Inside a robot's camera head, two cameras must be carried by the tilt gear unit. Origin on the tilt axis, mid-width: x along the view, y left, z up.

The unit's top face is 52 mm from the axis and rises forward at 22 degrees. Measured along it from the foot of that perpendicular, M4 threads are at 26 and 62 mm, y ±36. A motor, 56.4 mm square, stands up from the face, centred at 38 mm.

The cameras weigh 0.63 kg together. Their undersides are level at z 81.5, with M4 threads at x 76 and 112, y ±35. The head's floor has posts with M4 threads at x 74 and 102, y ±67; their height will follow your piece. The floor is also screwed to the unit's sides by two keels, which stand from y ±44.5 outward and rise 3 mm above the unit's top face. The head's hood is lowered over everything, through an opening that reaches to y ±76.5. A small converter on top takes M4 screws at x 68 and 120, y 1, with no reach for a nut from below. Allow 3 g of shock. 50 a year, in a closed head.

Two planes at 22 degrees to each other suit one sheet with a single bend. I use 3.42 mm 5052, laser-cut. The rear part lies on the gear unit and the front part forms a level table for the cameras.

The motor stands in the way, so the rear is a fork, 60 mm wide inside, which clears it by 1.8 mm a side. Each leg is 14 mm wide, and ends 0.5 mm short of the floor's keel. At the front screw holes 9.5 mm of each leg is left. The cameras' weight at 3 g is 0.63 x 29.4 = 18.5 N, about 55 mm ahead: 1,020 / (2 x 9.5 x 3.42² / 6) = 28 MPa, even without help from the floor.

The table spreads to ±75 mm to reach the floor's posts, which also steady it. Cameras and posts have threads, so they get 4.5 mm holes. The converter's two holes are 5.4 mm, for clinch nuts.

The model, in CadQuery:

```python
"""Cradle."""

import math
import cadquery as cq

HEAD_DIP = 22
FLOOR_SCREWS = [(74, 67), (102, 67)]
CAMERA_Y = 35
CAMERA_FRONT = 133
SHEET = 3.42
BEND_R = 4.5


def both(points):
    """The points and their mirror images about y = 0."""
    return [(x, s * y) for s in (1, -1) for x, y in points]


UNIT_EAR = 12
UNITS = {"Camera converter": (40, 18, 20)}
HEAD_UNITS = {"Camera converter": (94, 1)}


def unit_screws(units):
    return [(x + s * (UNITS[name][0] + UNIT_EAR) / 2, y) for name, (x, y) in units.items() for s in (1, -1)]


DIP_SIN, DIP_COS = math.sin(math.radians(HEAD_DIP)), math.cos(math.radians(HEAD_DIP))
MOTOR_FACE = 52
CRADLE_KNEE, CRADLE_SCREWS = 80, both([(26, 36), (62, 36)])
CRADLE_TOP = CRADLE_KNEE * DIP_SIN + (MOTOR_FACE + SHEET / 2) * DIP_COS + SHEET / 2
CAMERA_SCREWS = [(x, y) for y in (-CAMERA_Y, CAMERA_Y) for x in (76, 112)]
CLEAR = {4: 4.5}
CLINCH = {4: (5.4, 7.9, 2)}  # hole, body, height

UPRIGHT = cq.Plane(origin=(0, 0, 0), xDir=(DIP_COS, 0, DIP_SIN), normal=(-DIP_SIN, 0, DIP_COS))  # the gear case's attitude within the head
HALF = SHEET / 2
CRADLE_HALF, CRADLE_WING, CRADLE_NOSE, FORK_HALF, FORK_END = 44, (67, 110, 75), 60, 30, 67.5


def upright(x, z):
    """The x and z in the head of a point given in the gear case's attitude."""
    return x * DIP_COS - z * DIP_SIN, x * DIP_SIN + z * DIP_COS


def make_cradle():
    knee_x, knee_z = upright(CRADLE_KNEE, MOTOR_FACE + HALF)
    mitre = HALF * math.tan(math.radians(HEAD_DIP / 2))
    outer = (knee_x - mitre, knee_z + HALF)
    inner = (knee_x + mitre, knee_z - HALF)
    front = CAMERA_FRONT - 5

    # the bent sheet
    part = (
        cq.Workplane("XZ")
        .polyline([
            upright(18, MOTOR_FACE),
            inner,
            (front, CRADLE_TOP - SHEET),
            (front, CRADLE_TOP),
            outer,
            upright(18, MOTOR_FACE + SHEET),
        ])
        .close()
        .extrude(CRADLE_WING[2], both=True)
    )
    part = part.edges("|Y").edges(cq.selectors.NearestToPointSelector((outer[0], 0, outer[1]))).fillet(BEND_R + SHEET)
    part = part.edges("|Y").edges(cq.selectors.NearestToPointSelector((inner[0], 0, inner[1]))).fillet(BEND_R)

    # narrower behind and in front of the wings
    rear = (
        cq.Workplane("XY")
        .pushPoints(both([((CRADLE_WING[0] - 50) / 2, (CRADLE_HALF + 90) / 2)]))
        .rect(CRADLE_WING[0] + 50, 90 - CRADLE_HALF)
        .extrude(100)
    )
    nose = (
        cq.Workplane("XY")
        .pushPoints(both([((CRADLE_WING[1] + 200) / 2, (CRADLE_NOSE + 90) / 2)]))
        .rect(200 - CRADLE_WING[1], 90 - CRADLE_NOSE)
        .extrude(100)
    )
    part = part.cut(rear).cut(nose)

    # forked round the motor
    fork = (
        cq.Workplane(UPRIGHT)
        .workplane(offset=MOTOR_FACE)
        .pushPoints([(FORK_END - 40, 0)])
        .box(80, 2 * FORK_HALF, 20)
    )
    part = part.cut(fork)

    slope = cq.Workplane(UPRIGHT).workplane(offset=MOTOR_FACE + SHEET)
    top = cq.Workplane("XY", origin=(0, 0, CRADLE_TOP))
    part = part.copyWorkplane(slope).pushPoints(CRADLE_SCREWS).hole(CLEAR[4])
    part = part.copyWorkplane(top).pushPoints(both(FLOOR_SCREWS) + CAMERA_SCREWS).hole(CLEAR[4])
    part = part.copyWorkplane(top).pushPoints(unit_screws(HEAD_UNITS)).hole(CLINCH[4][0])
    return part


result = make_cradle()
```
